Carries the outer bearing and the shaft seals of one crawler wheel. Distances run outward from the side cover's inner face.

- Side cover: 4 mm thick, 24 mm bore, with an inner recess 32.4 mm across and 1.2 deep. An O-ring 27 x 1.5 lies in a groove in the recess.
- Ball bearing 10 x 19 x 5, from 0.4 to 5.4 mm. It is pressed on the axle, so its outer ring must slide. The axle needs 0.2 to 0.3 mm of end float outward.
- Two shaft seals 10 x 19 x 4, outboard of the bearing.
- A gear turns 0.4 mm inboard of the cover's face.
- A grit shield turns with the wheel: 24.2 mm bore from 9 mm outward, closed at 14.9 mm.
- Load: 220 N radial, 120 rpm; 0.7 bar of gas inside, sewage outside.
- 1,200 a year.

This is a round part with bores from both ends, so it is turned, in 303 stainless because its outer end stands in sewage.

The flange, 32 mm across and 1.2 thick, goes on the inside of the cover. Gas pressure and outward thrust from the wheel then press it onto its O-ring and the cover, and don't push it out of its fit. The body is 24.03 mm where it presses into the 24 mm bore.

The bearing's bore is 19.02 mm, which lets the outer ring slide. It ends at a lip 5.65 mm deep, which gives the axle 0.25 mm of float. Beyond the lip, a 19 mm bore 8.2 mm long holds both seals.

Outside the cover the body narrows to 23.6 mm and ends at 14.6 mm. That leaves 0.3 mm all round and at the end inside the turning shield, a narrow path for grit.

CAD program (CadQuery, mm):

```python
"""Bearing housing."""

import cadquery as cq

LEAD_IN = 0.3
BEARING_FIT = 0.01
HULL_Y = 34
GEAR_W = 4.5
GEAR_BOSS = 0.3
HOUSING_FLANGE_R = 16
HOUSING_FLANGE_T = 1.2
INNER_BEARING_Y, BEARING_W = 23.8, 5
GEAR_Y = INNER_BEARING_Y + BEARING_W
COLLAR_Y = GEAR_Y + GEAR_BOSS + GEAR_W
OUTER_BEARING_Y = COLLAR_Y + 0.8
SEAL_Y = OUTER_BEARING_Y + BEARING_W + 1
END_FLOAT = 0.25
SEAL_W = 4


HOUSING_L = SEAL_Y + 2 * SEAL_W + 0.2 - HULL_Y
HOUSING_SEAT, HOUSING_BORE = OUTER_BEARING_Y + BEARING_W + END_FLOAT - HULL_Y, 19 + 2 * BEARING_FIT  # the outer ring slides in it, also once the housing is pressed in
HOUSING_PROFILE = [(9.8, 0), (HOUSING_FLANGE_R, 0), (HOUSING_FLANGE_R, HOUSING_FLANGE_T), (12.015, HOUSING_FLANGE_T), (12.015, 4.2), (11.8, 5), (11.8, HOUSING_L - 0.4), (11.4, HOUSING_L), (9.8, HOUSING_L), (9.5, HOUSING_L - 0.5),
                   (9.5, SEAL_Y - HULL_Y), (8.2, SEAL_Y - HULL_Y), (8.2, HOUSING_SEAT), (HOUSING_BORE / 2, HOUSING_SEAT), (HOUSING_BORE / 2, LEAD_IN)]  # bearing 6800; two seals 10 x 19 x 4, back to back

housing = cq.Workplane("XZ").polyline(HOUSING_PROFILE).close().revolve(360, (0, 0, 0), (0, 1, 0))

result = housing
```
